Design the fitting that joins a soft rubber suction cup to a gripper and carries its air; 10,000 are needed a year, each under 20 g. Above, it screws into a G1/4 female port (ISO 228-1), 12 mm deep with a flat face, using a 21 mm spanner at 8 N m, and feeds a hose of 6 mm bore. Measured down from that face, the cup's neck begins at 5 mm with a 20 mm socket, narrows at 45° from 9.75 to 14.5 mm, runs on as a 10.5 mm bore to 23.5, and opens into a 21.8 mm recess; the fitting must seal in this neck, hold it at a 218 N pull, let a worn cup be replaced, and stay above the board, which can rise to about 38 mm.

The 21 mm spanner size suggests hexagon bar, sawn and turned in two set-ups. Aluminium 6061-T6 gives about 16 g; brass would give about 51 g.

The neck is held by shape alone, so it can be replaced. A 12 mm stem stretches the 10.5 mm bore by 1.5 mm and seals. Below it a 20.5 mm barb, nearly the full width of the bar, gives a 4.25 mm catch. Its back sits 23 mm down, 0.5 mm into the rubber, and its edge is rounded to 0.3 mm so that it does not cut. A cone from 13 mm leads it in, and it ends at 28 mm, nearly 10 mm clear of the board. A 20.5 mm spigot with a 45° taper fills the socket.

The 8.2 mm bore is wider than the hose. The thread relief, 11.3 mm across, is the weakest section: 47.5 mm², or 4.6 MPa at a straight 218 N, and about 64 MPa from tightening. The hexagon's flat top seals on the port face.

CAD program (build123d, mm):

```python
"""Nipple. z runs up from the middle of the cup's contact face; the port face, from which the brief measures down, is at z = 54."""

import math
from build123d import *

HEIGHT = 54  # contact face to mounting shoulder
THREAD_D = 13.157  # G1/4 male, ISO 228-1; tightened to 8 N m with a sealant that also locks it
THREAD_L = 11
THREAD_CHAMFER = 1
RELIEF_D = 11.3
RELIEF_W = 1.2
RELIEF_FLANK = 0.5
AIR_D = 8.2
AIR_CHAMFER = 0.3
HEX_AF = 21  # for a 21 mm spanner
HEX_H = 5
HEX_CORNER_D = 23.5
HEX_CHAMFER_ANGLE = 30
HEX_TOP_D = 20.2  # seals against the holder's port face
HEX_BOTTOM_D = 20.8
SPIGOT_L = 4.5  # as wide as the barb; it fills and steadies the neck's mouth, and leaves a collar too tall to roll over the barb
SPIGOT_TAPER = 45  # down to the stem; it takes the push onto the work
STEM_D = 12
STEM_FILLET = 0.4
BARB_D = 20.5
BARB_TIP_D = 13
BARB_TIP_Z = 26
BARB_CONE_H = 3
BARB_LAND = 2
BARB_EDGE_R = 0.3  # keeps the catch from cutting the rubber


def tan(angle):
    return math.tan(math.radians(angle))


TOP_Z = HEIGHT + THREAD_L
NECK_TOP_Z = HEIGHT - HEX_H
BARB_BACK_Z = BARB_TIP_Z + BARB_CONE_H + BARB_LAND
HEX_TOP_DROP = (HEX_CORNER_D - HEX_TOP_D) / 2 * tan(HEX_CHAMFER_ANGLE)
HEX_BOTTOM_DROP = (HEX_CORNER_D - HEX_BOTTOM_D) / 2 * tan(HEX_CHAMFER_ANGLE)
SPIGOT_Z = NECK_TOP_Z - SPIGOT_L
STEM_TOP_Z = SPIGOT_Z - (BARB_D - STEM_D) / 2 / tan(SPIGOT_TAPER)

catch = (BARB_D / 2, BARB_BACK_Z)
stem_root = (STEM_D / 2, BARB_BACK_Z)
stem = [stem_root, (STEM_D / 2, STEM_TOP_Z), (BARB_D / 2, SPIGOT_Z), (BARB_D / 2, NECK_TOP_Z)]
bore_ends = [(AIR_D / 2, TOP_Z), (AIR_D / 2, BARB_TIP_Z)]
barb = [(BARB_TIP_D / 2, BARB_TIP_Z), (BARB_D / 2, BARB_TIP_Z + BARB_CONE_H), catch]
collar = [(HEX_BOTTOM_D / 2, NECK_TOP_Z), (HEX_CORNER_D / 2, NECK_TOP_Z + HEX_BOTTOM_DROP),
          (HEX_CORNER_D / 2, HEIGHT - HEX_TOP_DROP), (HEX_TOP_D / 2, HEIGHT)]
relief = [(RELIEF_D / 2, HEIGHT), (RELIEF_D / 2, HEIGHT + RELIEF_W), (THREAD_D / 2, HEIGHT + RELIEF_W + RELIEF_FLANK)]
thread = [(THREAD_D / 2, TOP_Z - THREAD_CHAMFER), (THREAD_D / 2 - THREAD_CHAMFER, TOP_Z)]
with BuildPart() as nipple:
    with BuildSketch(Plane.XZ) as section:
        Polygon(*barb, *stem, *collar, *relief, *thread, *bore_ends, align=None)
        fillet(section.vertices().sort_by_distance(catch)[0], BARB_EDGE_R)
        fillet(section.vertices().sort_by_distance(stem_root)[0], STEM_FILLET)
        for corner in bore_ends:
            chamfer(section.vertices().sort_by_distance(corner)[0], AIR_CHAMFER)
    revolve(axis=Axis.Z)

    # Spanner flats, as on the bar
    with BuildSketch():
        RegularPolygon(HEX_AF / 2, 6, major_radius=False)
    extrude(amount=TOP_Z, mode=Mode.INTERSECT)

result = nipple.part
```
